A cross wall for the hull of an electric field carrier, 50 a year. It ties floor, sides and deck together, and holds the inner ends of two keels that bring in the load of the vehicle's pivot.

Heights are from the ground, y from the middle:
- floor at 385; side sheets at y ±584 up to 695
- side rails inboard to y ±540, from 695 up
- a deck cross tube rests on the top edge, at 725
- keels 4 mm thick at y ±42, over the full height, each pushing up or down with up to 5.3 kN
- battery rails 50 mm wide at y ±282, up to 410
- a shelf at 540, from y 380 to the left side
- cables pass on both sides between y 345 and 425, at 615 to 665, and must not chafe; rubber edge trim is available for thin sheet

Keep it light. It is welded all round and coated with the hull.

The loads run in the wall's own plane, so a flat sheet is enough. The keel's 5.3 kN over a 340 mm seam in 2 mm sheet gives 8 MPa of shear. I use laser-cut S235 without bends, which welds easily to everything around it.

The outline follows floor, sides and rails, stepping in from y ±584 to ±540 at 695.

Two openings of 200 x 230 mm with 50 mm corners take out 1.4 kg. They are centred at y ±195, so a 190 mm wide web stays in the middle for both keels. Below them 65 mm of sheet remains, where the battery rails are welded on.

The wall is loaded most at these openings. On its way to the side, each keel's 5.3 kN passes one through the strips above and below it, 45 and 65 mm high. Their flanges are the deck's cross tube, 40 x 40 x 2 mm, and the 2 mm floor. The upper strip takes about 3.4 kN; over half the opening, 100 mm, that makes 340 N m on 3800 mm³, or 90 MPa. The bending of the whole wall adds 20 MPa. The lower strip also comes to about 110 MPa, and S235 yields at 235.

The cables get their own ways of 110 x 70 mm at y ±392, height 645. Their 20 mm corners let the edge trim follow round. The left way lies above the shelf, and 42 mm of sheet separates each way from the large opening.

CAD program (CadQuery, mm):

```python
"""Bulkhead."""

import cadquery as cq

SKIN = 2
HALF_W = 590
DECK_Z = 765  # top of the rails, underside of the deck
RAIL_W = 50
RAIL_H = 70
RAIL_Z, RAIL_Y = DECK_Z - RAIL_H, HALF_W - RAIL_W  # underside and inner face
BELLY_Z = 380
INNER_Y = HALF_W - 6  # inner face of the hull's sides
TUB_Z = BELLY_Z + 3
FLOOR_Z = TUB_Z + SKIN
BEARER = 40
BEARER_Z = DECK_Z - BEARER
LOOM_AT, LOOM_W, LOOM_H, LOOM_R = (392, 645), 110, 70, 20  # cable ways in the bulkheads
SIDES = (1, -1)


def both_sides(half):
    """An outline that is symmetric about its second axis."""
    return [*half, *[(-u, v) for u, v in reversed(half)]]


windows = (
    cq.Workplane("YZ")
    .pushPoints([(s * 195, 565) for s in SIDES])
    .box(200, 230, SKIN)
    .edges("|X")
    .fillet(50)
)
looms = (
    cq.Workplane("YZ")
    .pushPoints([(s * LOOM_AT[0], LOOM_AT[1]) for s in SIDES])
    .box(LOOM_W, LOOM_H, SKIN)
    .edges("|X")
    .fillet(LOOM_R)
)

wall = (
    cq.Workplane("YZ")
    .polyline(both_sides([(INNER_Y, FLOOR_Z), (INNER_Y, RAIL_Z), (RAIL_Y, RAIL_Z), (RAIL_Y, BEARER_Z)]))
    .close()
    .extrude(SKIN / 2, both=True)
    .cut(windows)
    .cut(looms)
)

result = wall
```
